- After winding, a stator slot holds the sides of two coils of different phases, fed from a 600 V link. This part shuts the slot and keeps the phases apart.
- Distances from the motor's axis: bore at 25.5 mm, with a rotor surface at 25 mm; mouth 3 mm wide up to 27 mm; slot from there to 45.5 mm, lined with 0.25 mm film. Inside the tooth tips the film lies flat over a width of 7.6 mm, and is open for 3.8 mm at the mouth.
- Iron length 62 mm. The gap between the two coils is about 3 mm at its narrowest. In one slot of the nine a temperature sensor 3.6 mm thick is pushed in afterwards from one end; its middle lies 2.4 mm to one side of the slot's middle, 43 mm from the axis.
- Beyond the iron the wire runs straight for 2.7 mm, then turns away in half circles; the outermost has a radius of 10.2 mm.
- It goes in endways, by hand. Winding up to 130 °C, then impregnated with resin.
- Needed: 45,000 a year.

One piece can do both jobs, because its section is the same along its whole length. I have the profile extruded in PPSU, which bears the heat, and saw it to length.

A bar 7.4 mm wide and 1 mm thick lies on the film inside the tooth tips and shuts the slot. A tongue 2.8 mm wide sits in the mouth with 0.1 mm of play a side and keeps the bar central. It ends 0.7 mm short of the bore, so it stays 1.2 mm from the rotor.

From the bar a blade 1 mm thick runs outward between the coils to within 0.1 mm of the film on the slot's floor. The 3 mm gap leaves about 1 mm on each side for pushing it in and for resin. The sensor, where there is one, clears the blade by only 0.1 mm, so the blade can't be thicker; if they touch, it bends aside.

The piece is 78 mm long, 8 mm past the iron at each end. There the outermost turns have already curved about 1.4 mm away from the blade.

The model, in build123d:

```python
"""Slot wedge. Shuts the slot's mouth; its blade parts the two phases in the slot."""

from build123d import *

STACK_L = 66
SHEET = 0.5
END_SHEETS = 4  # at each end of the stack, without teeth or slots; the iron is what lies between them
IRON_L = STACK_L - 2 * END_SHEETS * SHEET
BORE_D = 51
SLOT_TOP = 27
SLOT_FLOOR = 45.5
LINER_T = 0.25
WEDGE_T, WEDGE_W, WEDGE_TONGUE, WEDGE_OUT = 1, 7.4, 2.8, 8
WEDGE_L = IRON_L + 2 * WEDGE_OUT
WEDGE_AT = SLOT_TOP + LINER_T
WEDGE_HALF = [(WEDGE_TONGUE / 2, BORE_D / 2 + 0.7), (WEDGE_TONGUE / 2, WEDGE_AT), (WEDGE_W / 2, WEDGE_AT), (WEDGE_W / 2, WEDGE_AT + WEDGE_T), (WEDGE_T / 2, WEDGE_AT + WEDGE_T), (WEDGE_T / 2, SLOT_FLOOR - LINER_T - 0.1)]
WEDGE = [*WEDGE_HALF, *[(-x, y) for x, y in reversed(WEDGE_HALF)]]

with BuildPart() as wedge:
    with BuildSketch():
        Polygon(*WEDGE, align=None)
    extrude(amount=WEDGE_L)

result = wedge.part
```
